- One sheet of a servo motor's rotor core, which carries twelve surface magnets in three packs along the shaft. Peak torque is 9.8 N m.
- Against cogging, the packs must stand at 0°, 5° and 10°. There is money for one sheet tool only.
- Shaft: a knurled 20.03 mm seat.
- Two straight 3 mm pins run through the whole core, opposite each other on a 29 mm circle, and set all angles.
- Magnets: four round each pack, inner radius 19.25 including 0.05 mm of adhesive, 2.9 mm thick, with 3.4 mm between neighbours. They must be located sideways while the adhesive cures.
- Core length 61.5 mm; 615,000 sheets a year.

The problem is three angles from one sheet. The pins are straight, so the sheet has to offer them different holes. It has two pairs of 3.05 mm holes, the second 95° round from the first. Laid straight on the second pair, the sheet gives one pack angle. Moved to the first pair, it gives the next, 5° on. Turned over on the second pair, it gives the third.

Material is M400-50A, 0.5 mm, and 41 sheets make a pack. A compound die cuts bore, holes and outline in one stroke, so they stay true to each other.

The outside is 38.4 mm, which leaves the adhesive its 0.05 mm. Four nibs, 3 mm wide and 1 mm high, stand between the magnets with 0.2 mm of play on each side. The 20 mm bore presses on the knurled seat. About 3 mm of iron remains on either side of each pin hole.

The part in build123d (millimetres):

```python
"""Rotor lamination."""

import math
from build123d import *

SHEET_T = 0.5
SLOTS = 24
SLOT_PITCH = 360 / SLOTS
ROTOR_D, SLEEVE_T, MAGNET_T, BOND = 45, 0.3, 2.9, 0.05
POLES, PACKS = 4, 3
SLEEVE_BORE = ROTOR_D - 2 * SLEEVE_T
CORE_D = SLEEVE_BORE - 2 * MAGNET_T - 4 * BOND
CORE_BORE = 20
NIB_W, NIB_H = 3, 1
SKEW = SLOT_PITCH / PACKS
PIN_HOLE = 3.05
PIN_PCD = 29
PIN_ANGLE = 45
PIN_HOLE_ANGLES = (PIN_ANGLE, PIN_ANGLE + 90 + SKEW)  # one pair of holes for the middle pack, one for the outer packs
CUT = Mode.SUBTRACT


def polar(radius, angle):
    return radius * math.cos(math.radians(angle)), radius * math.sin(math.radians(angle))


def ring(radius, angles, z=0):
    return [(*polar(radius, a), z) for a in angles]


def pin_holes():
    return ring(PIN_PCD / 2, [angle + across for angle in PIN_HOLE_ANGLES for across in (0, 180)])


with BuildPart() as lamination:
    with BuildSketch():
        Circle(CORE_D / 2)
        with PolarLocations(CORE_D / 2, POLES):  # nibs that place the magnets
            Rectangle(2 * NIB_H, NIB_W)
        Circle(CORE_BORE / 2, mode=CUT)
        with Locations(*pin_holes()):
            Circle(PIN_HOLE / 2, mode=CUT)
    extrude(amount=SHEET_T)

result = lamination.part
```
